The crew of an arrow thrower checks each lane by eye from behind, over a rear fork and a front mark. This is the front mark for the three middle lanes. It mounts on a horizontal rail, a 10 mm square tube with 1 mm walls that can be drilled for M3. From the rail's centre, the mark's top must stand 44 mm up, on the lane's centre line. The fork's gap is 8 mm wide and 260 to 325 mm farther back, and the mark should nearly fill it without hiding behind the prongs. In transport it gets knocked, say 20 N at the tip. It must not twist on the rail. Three are wanted a year.

The mark is a blade, 10 mm wide right up to its tip, where its corners are rounded by only 1 mm. It ends 44 mm above the rail's centre.

A blade that tapers to 7 mm at its tip is too narrow. The fork is nearer to the eye than the mark: from 500 mm behind the fork, the 8 mm gap spans 8 × 760 / 500 = 12.2 mm at a mark 260 mm farther on, and 13.2 mm at 325 mm, so 7 mm fills little more than half of it. 10 mm leaves 1.1 to 1.6 mm of light on each side. The crew must sight from about that distance: from 1 m behind the fork, the gap spans only 8 × 1260 / 1000 = 10.1 mm at a mark 260 mm farther on, and from farther back the blade's edges hide behind the prongs.

Its foot is an angle, 24 mm wide and 5 mm thick. One leg lies on the rail's front face and takes two M3 bolts 14 mm apart; the other lies over the top. Together they keep the blade upright and square to the lane.

The blade is 8 mm thick. 20 N at the tip acts 34 mm above the foot, and 680 N mm on 107 mm³ is about 6.4 MPa.

Leg and blade share one flat front face. Printed in PETG on that face, the layers run along the blade, so a knock doesn't split them.

The model, in build123d:

```python
"""Front sight."""

from functools import cache
from build123d import *

def both(*sizes):
    return [side * size for size in sizes for side in (-1, 1)]


M3 = 3.4
CAGE_TOP = 816
SIGHT_HOLES = both(7)
BACK = (0, 1, 0)


def facing(point, way, across=None):
    return Location(Plane(point, x_dir=across, z_dir=way))


def boss(d, length, way, *points, mode=Mode.ADD):
    with Locations(*[facing(point, way) for point in points]):
        Cylinder(d / 2, length, align=(Align.CENTER, Align.CENTER, Align.MIN), mode=mode)


def drill(d, depth, way, *points):
    boss(d, depth, way, *points, mode=Mode.SUBTRACT)


def outline(*points, radius=0):
    """A polygon with rounded corners."""
    with BuildSketch() as shape:
        with BuildLine():
            Polyline(*points, close=True)
        make_face()
        if radius:
            fillet(shape.vertices(), radius)
    face = shape.sketch.face()
    return face if face.normal_at().Z > 0 else -face


BEAD_TOP = 860


@cache
def make_front_sight():
    with BuildPart() as sight:
        extrude(Plane.YZ * outline((-10, -7), (-5, -7), (-5, 5), (9, 5), (9, 10), (-10, 10)), 12, both=True)
        extrude(Plane.XZ.offset(10) * outline((-5, 5), (5, 5), (5, BEAD_TOP - CAGE_TOP), (-5, BEAD_TOP - CAGE_TOP), radius=1), 8, dir=BACK)
        drill(M3, 5, BACK, *[(x, -10, 0) for x in SIGHT_HOLES])
    return sight.part


result = make_front_sight()
```
